Design the nut that preloads a pair of angular contact bearings on a ball screw's M8 x 1 end. It presses on a spacer 11.5 mm in diameter. Along the shaft it has 8 mm, from the spacer's face to a coupling hub. The 1.5 mm next to the spacer lie in the 19 mm hole of a fixed plate; on the plate's face, toward the hub, stand four M3 cap screw heads, 3 mm high, at the corners of a 20 mm square about the shaft. An overrun of the machine pulls on the thread with 1.8 kN. The shaft reverses constantly at up to 3,000 rpm, and the setting must not drift; a depot fitter must still be able to undo the nut without spoiling the shaft's thread. 1,200 a year are needed.

The nut has to press squarely, or it bends the shaft through the bearings. So the thread and the bearing face are turned in one chucking, from free-cutting steel.

It is 18 mm in diameter, 0.5 mm clear of the hole all round, and 6.5 mm long, which leaves 1.5 mm to the coupling. The thread's shear area is about π x 6.9 x 6.5 x 0.5 = 70 mm², so 1.8 kN gives 26 MPa.

Four flats, 14 mm across, take a spanner. With the coupling hub off, it lies over the plate's screw heads and grips the outer 6.5 - 1.5 - 3 = 2 mm of the flats. An M3 cross hole holds a set screw with a soft pad under it, which locks the nut without marking the thread. The hole goes through a rounded corner, where the wall is 5 mm; through a flat it would be only 3 mm, too short for screw and pad.

CAD program (FreeCAD, mm):

```python
"""Locknut. The end at z = 0 faces the coupling hub; the other end presses on the spacer."""

import FreeCAD as App
import Part
from FreeCAD import Vector

LEAD_IN = 0.5  # chamfer round the pressing end
JOURNAL_D = 8
LOCKNUT_D, LOCKNUT_FLATS, LOCKNUT_L = 18, 14, 6.5

nut = Part.makeCylinder(LOCKNUT_D / 2, LOCKNUT_L)
nut = nut.makeChamfer(LEAD_IN, [e for e in nut.Edges if e.CenterOfMass.z > LOCKNUT_L - 0.01])
flats = Part.makeBox(
    LOCKNUT_FLATS, LOCKNUT_FLATS, LOCKNUT_L, Vector(-LOCKNUT_FLATS / 2, -LOCKNUT_FLATS / 2, 0)
)
nut = nut.common(flats)
nut = nut.cut(Part.makeCylinder(JOURNAL_D / 2, LOCKNUT_L + 2, Vector(0, 0, -1)))  # M8 x 1
nut = nut.cut(Part.makeCylinder(3 / 2, LOCKNUT_D, Vector(0, 0, LOCKNUT_L / 2), Vector(1, 1, 0)))

result = nut.removeSplitter()
Part.show(result)
```
